Each corner of a submersible quadcopter needs a body that is leg, float and motor mount in one; 48 are made a year. From the motor's axis and the ground: a level carbon tube, 25 mm outside and 23 mm inside, ends 95 mm inboard at a height of 162 mm, with an upright 3 mm pin 18 mm inside its end; the motor's plate lies at 186 mm on four M3 screws on a 44 mm circle, at 45° to the tube. A hard landing pushes 300 N up at the foot, and the rotor pulls 22 N. It must keep its buoyancy in seawater at 0.6 MPa, for which closed-cell foam that bears 1.7 MPa can be poured in.

A thin skin over foam keeps the float light, since the foam carries the 0.6 MPa. Sintered PA12 suits the curved shoulder, and the powder leaves by the same two 10 mm openings that later serve the foam. In the spigot's bore the 5.4 mm post round the pin leaves only 2.3 mm on each side, so most of the powder comes out at the top.

The leg's skin is 1 mm and the shoulder's 1.5 mm. The tip is solid for 6 mm where it meets the ground. A 4 mm top, with a 9 mm boss round each insert, carries the motor; inboard, where the shoulder's hollow runs in under it, a strip 17 mm wide thins from 4 mm at its edges to 2.5 mm along its middle.

Landing bends the neck with 300 × 0.095 = 28.5 N m. The 22.6 mm spigot, with its 10 mm bore, has a modulus of 1,090 mm³ and so bears 26 MPa, before the rise at its step; sintered PA12 has a little over 40. So the neck stays solid round the bore for its first 27 mm. The spigot is 35 mm long, leaves 0.2 mm for glue all round, and is cross-pinned.

The part in build123d (millimetres):

```python
"""Pod."""

import functools
import math
from build123d import *

MOTOR_R = 293                                   # centre to each rotor's axis
ARM_Z = 162
LEAD_IN = 0.5
M3_INSERT_D = 4
M3_INSERT_HOLE = 7
SOCKET_OUT = 94
SOCKET_DEPTH = 38
BOSS_D = 9
ARM_D, ARM_L = 25, 142
ARM_WALL, GLUE_LINE = 1, 0.2
ARM_ROOT = SOCKET_OUT - SOCKET_DEPTH
NECK_X = ARM_ROOT + ARM_L - MOTOR_R
PIN_D = 3
PIN_SEAT = PIN_D + 2 * GLUE_LINE
POD_PIN_X = 124
SPIGOT_L, NECK_ROWS = 35, 2                     # the neck is solid for a landing at 1 m/s, 300 N on each leg
POD_H = 186
POD_WALL, POD_DECK, FILL_D = 1.5, 4, 10         # foam goes in at the top and vents through the spigot
POD_LEG_WALL, POD_TIP_H = 1, 6                  # the foam backs the leg's skin; the tip is solid, and the shoulder keeps the full wall
POD_ROWS = [(6.5, 6), (10.5, 32), (15, 65), (19.5, 98), (24, 132), (26, 155), (26.5, POD_H)]   # radius, height
SHOULDER_ROWS = [                               # x and z of the top, x and z of the underside, half width, how pointed below
    (NECK_X, ARM_Z + ARM_D / 2, NECK_X, ARM_Z - ARM_D / 2, ARM_D / 2, 0),
    (-82, 174.7, -82, 149.2, 12.7, 0),
    (-68, 176, -68, 147, 13.5, 0),
    (-54, 178.5, -54, 140.5, 15.5, 0.05),
    (-41, 181.5, -41, 128, 18.5, 0.1),
    (-29, 184, -29, 110, 21, 0.2),
    (-17, 185, -19, 88, 23.5, 0.3),
    (-4, 185, -10, 65, 24.5, 0.3)]
SHOULDER_BLEND = 12
CROSS_R = 22
UP = (Align.CENTER, Align.CENTER, Align.MIN)
DOWN = (Align.CENTER, Align.CENTER, Align.MAX)


def shoulder_point(row, angle, wall=0):
    """A point of the shoulder's egg-shaped section, so many degrees round from the top."""
    top, low = Vector(row[0], 0, row[1] - wall), Vector(row[2], 0, row[3])
    low += Vector(wall * min(1, 4 * row[5]), 0, wall)
    middle = low + (top - low) * ((ARM_Z - low.Z) / (top.Z - low.Z))
    c, s = math.cos(math.radians(angle)), math.sin(math.radians(angle))
    return middle + ((top if c > 0 else low) - middle) * abs(c) + Vector(0, (row[4] - wall) * s * (1 - row[5] * min(c, 0) ** 2), 0)


def shoulder_section(row, wall):
    return Face(Wire([Edge.make_spline([shoulder_point(row, 22.5 * k, wall) for k in range(16)], periodic=True, parameters=list(range(17)))]))


@functools.cache
def pod_body(wall=0.0, shoulder_wall=None, top=POD_H, first_row=0):
    """The leg and its shoulder, so much inside the skin; x points away from the hull."""
    with BuildPart() as body:
        with BuildSketch(Plane.XZ):
            with BuildLine():
                flank = Spline([(r - wall, min(z, top)) for r, z in POD_ROWS])
                ThreePointArc(flank @ 0, (0.65 * (flank @ 0).X, 1.55 + 0.75 * wall), (0, wall))
                Polyline((0, wall), (0, top), flank @ 1)
            make_face()
        revolve(axis=Axis.Z)
        loft([shoulder_section(row, shoulder_wall or wall) for row in SHOULDER_ROWS[first_row:]])
        if wall <= 0:
            fillet(body.edges().sort_by(SortBy.LENGTH)[-1], SHOULDER_BLEND + wall)
    return body.part


def pod_room(play=0.0):
    with BuildPart() as room:
        add(pod_body(POD_LEG_WALL + play, POD_WALL + play, POD_H - POD_DECK, NECK_ROWS))
        Cylinder(ARM_D / 2, POD_TIP_H + play, align=UP, mode=Mode.SUBTRACT)
        with Locations(Plane.YZ.offset(NECK_X - SPIGOT_L)), Locations((0, ARM_Z)):
            Cylinder(FILL_D / 2 - play, 2 * SPIGOT_L, align=UP)
        with Locations((0, 0, POD_H)):
            Cylinder(FILL_D / 2 - play, 2 * POD_DECK, align=DOWN)
            with PolarLocations(CROSS_R, 4, 45):
                Cylinder(BOSS_D / 2 + play, M3_INSERT_HOLE + POD_WALL + play, align=DOWN, mode=Mode.SUBTRACT)
        with Locations((ARM_ROOT + POD_PIN_X - MOTOR_R, 0, ARM_Z)):
            Cylinder(PIN_SEAT / 2 + 1 + play, ARM_D, mode=Mode.SUBTRACT)
    return room.part


with BuildPart() as pod:
    add(pod_body())
    with Locations(Plane.YZ.offset(NECK_X - SPIGOT_L)), Locations((0, ARM_Z)):
        Cylinder(ARM_D / 2 - ARM_WALL - GLUE_LINE, SPIGOT_L, align=UP)
    chamfer(pod.edges().sort_by(Axis.X)[0], 2 * LEAD_IN)
    add(pod_room(), mode=Mode.SUBTRACT)
    with Locations((0, 0, POD_H)), PolarLocations(CROSS_R, 4, 45):
        Cylinder(M3_INSERT_D / 2, M3_INSERT_HOLE, align=DOWN, mode=Mode.SUBTRACT)
    with Locations((ARM_ROOT + POD_PIN_X - MOTOR_R, 0, ARM_Z)):
        Cylinder(PIN_SEAT / 2, ARM_D, mode=Mode.SUBTRACT)

result = pod.part
```
